- Left wall of a robot's control console. It carries the emergency stop, isolator, main fuse and charging socket.
- Datum: y = 0 midway between the axles, front negative; z = 0 at the floor.
- Joined watertight to 1.52 mm steel sheets: the back at y -203, the roof at z 675 and the bottom at z 208, both bent from the back (outer bend radius 3), and the front face through (-355, 208), (-355, 427), (-288.5, 675). It stands on a deck at z 208.
- 22 mm panel devices with an anti-turn lug: stop at z 545, fuse 335, socket 290. Heads up to 40 mm.
- Isolator: 46 mm body at z 400, with four M4 on a 48 mm square. All devices at y -272.
- Two inner bars take M5 at (-333.8, 469.4), (-292.4, 624), (-345.5, 274), (-345.5, 384).
- Struck by hand; splashed. 50 a year.

This wall is welded to thin steel on every edge, so it is the same steel: 1.52 mm DC01, laser-cut flat and powder-coated with the finished console. Equal thickness makes the TIG seam easy to run without burning through.

The outline follows the outside of back, roof, bottom and face, with 3 mm corners at the rear to match the bends. The wall then covers the ends of those sheets, and the seams lie outside, where they can be reached. Only the bottom's would lie against the deck, so it is welded from inside, before the front face goes on.

The three round holes are 22.3 mm, each with a 3.2 mm notch at the top. It takes the device's lug, so a struck or twisted button can't turn and strain its wires. The isolator gets a 47 mm hole, with 0.5 mm all round, and four 4.5 mm holes.

Four 5.5 mm holes fix the inner bars. These also back up the wall near its front edge. Every hole is cut in one laser run, so nothing is drilled after welding.

The part in CadQuery (millimetres):

```python
"""Control side, drawn flat: X is the brief's y, Y is its z, and +Z points out of the console. Z = 0 is the middle of the sheet."""

import math
import cadquery as cq

SIDES = (-1, 1)
THIN = 1.52
CLEAR = {3: 3.4, 4: 4.5, 5: 5.5, 6: 6.6, 8: 9, 10: 11}
DECK_TOP = 208
CONSOLE_BACK = -203
CONSOLE_FRONT = -357
CONSOLE_TOP = 675
KNEE_Z = 427
LEAN = 15
RAIL = 15.875
UPPER_RAIL, UPPER_MID = (246, 115, 80), 127  # length; half the distance of the panel's screws and of the side's
LOWER_RAIL, LOWER_MID = (188, 86, 55), 329
FACE_SET = 2
RAIL_SET = FACE_SET + THIN + RAIL / 2
PANEL_HOLE = 22.3
KEY_NOTCH = (3.2, 24.1)  # IEC 60947-5-1: its width, and the hole's size across it
SIDE_CONTROLS_Y, STOP_Z, ISOLATOR_Z, FUSE_Z, SOCKET_Z = -272, 545, 400, 335, 290
ISOLATOR_D = 46
ISOLATOR_SCREWS = [(a * 24, b * 24) for a in SIDES for b in SIDES]


def pierce(body, middles, d):
    return body.cut(cq.Workplane("XY").pushPoints(middles).circle(d / 2).extrude(THIN, both=True))


def keyed_holes(body, middles):
    """For 22 mm panel devices, with the notch that keeps each from turning."""
    reach = KEY_NOTCH[1] - PANEL_HOLE / 2
    notches = (
        cq.Workplane("XY")
        .pushPoints([(y, z + reach / 2) for y, z in middles])
        .rect(KEY_NOTCH[0], reach)
        .extrude(THIN, both=True)
    )
    return pierce(body, middles, PANEL_HOLE).cut(notches)


def side_of_slope(s, inward=0):
    """(y, z) at s up a line 2 in front of the wall's sloping edge, and so far behind that line."""
    sin, cos = math.sin(math.radians(LEAN)), math.cos(math.radians(LEAN))
    return CONSOLE_FRONT + s * sin + inward * cos, KNEE_Z + s * cos - inward * sin


SIDE_SCREWS = [side_of_slope(UPPER_MID + s * UPPER_RAIL[2], RAIL_SET) for s in SIDES] + [(CONSOLE_FRONT + RAIL_SET, LOWER_MID + s * LOWER_RAIL[2]) for s in SIDES]


def face_line(top):
    """The face's outside in (y, z), from that height over the knee to the deck."""
    lean, y = math.radians(LEAN), CONSOLE_FRONT + FACE_SET
    knee = KNEE_Z - FACE_SET * math.tan(lean / 2)
    return (y + (top - knee) * math.tan(lean), top), (y, knee), (y, DECK_TOP)


def console_wall():
    wall = (
        cq.Workplane("XY")
        .polyline([(CONSOLE_BACK, DECK_TOP), (CONSOLE_BACK, CONSOLE_TOP), *face_line(CONSOLE_TOP)])
        .close()
        .extrude(THIN / 2, both=True)
        .edges("|Z and >X")
        .fillet(2 * THIN)
    )
    return pierce(wall, SIDE_SCREWS, CLEAR[5])


result = console_wall()
result = keyed_holes(result, [(SIDE_CONTROLS_Y, z) for z in (STOP_Z, FUSE_Z, SOCKET_Z)])
result = pierce(result, [(SIDE_CONTROLS_Y, ISOLATOR_Z)], ISOLATOR_D + 1)
result = pierce(result, [(SIDE_CONTROLS_Y + y, ISOLATOR_Z + z) for y, z in ISOLATOR_SCREWS], CLEAR[4])
```
